This part holds the pulley on a servo motor's shaft, and also draws it on when it is fitted. 2,000 a year.

The pulley's end face is flat, from its 24 mm bore, with a 0.5 mm chamfer, out to 34 mm diameter. The pulley's keyway, 8 mm wide, runs out through it and reaches 15.3 mm from the axis. The shaft ends 1 mm inside that face and has an M6 thread on its axis, 18 mm deep. The M6 socket screw is 20 mm long with a 10 mm head, and pulls with up to 9 kN. It needs at least 12 mm in the thread. Dealers undo it with a hand key. Coolant mist reaches it.

The load path is a bridge: the screw head presses near the centre, and the pulley supports the washer from a radius of 12.5 mm outwards. With the head's pressure at a mean radius of about 4.2 mm, the bending moment across a diameter is 9,000 x (12.5 - 4.2) / π = 24 N m. A section of 28.4 x 4.5 mm, less its bevelled corners, then sees about 280 MPa. The keyway takes about a tenth out of the support round the bore. The rest lies further to the sides, which raises the moment to about 28 N m and the stress to about 330 MPa. Drawn free-cutting steel of this size yields at about 375 MPa, and stands that. A standard M6 washer, 12 mm across, would not even span the bore.

So the washer is 4.5 mm thick. The 20 mm screw still enters the thread by 20 - 4.5 - 1 = 14.5 mm.

The outside is 35 mm, which covers the pulley's whole end face, and its outer edge is bevelled down to 28 mm at the front. The hole is 6.6 mm. It is turned from bar and zinc plated.

The part in OpenSCAD (millimetres):

```openscad
// End washer.

$fn = 96;

LEAD = 0.5;  // lead-in chamfers
CLEARANCE = 6.6;  // M6
WASHER_D = 35;
WASHER_T = 4.5;
WASHER_FACE = 28;

// Half the section of a round feature, as (radius, z).
module turned_ring(outside, inside) {
    rotate_extrude()
        polygon(concat(outside, [for (i = [len(inside) - 1 : -1 : 0]) inside[i]]));
}

turned_ring(
    [[WASHER_FACE / 2, WASHER_T], [WASHER_D / 2, WASHER_T - 1.5],
     [WASHER_D / 2, LEAD], [WASHER_D / 2 - LEAD, 0]],
    [[CLEARANCE / 2, WASHER_T], [CLEARANCE / 2, 0]]
);
```
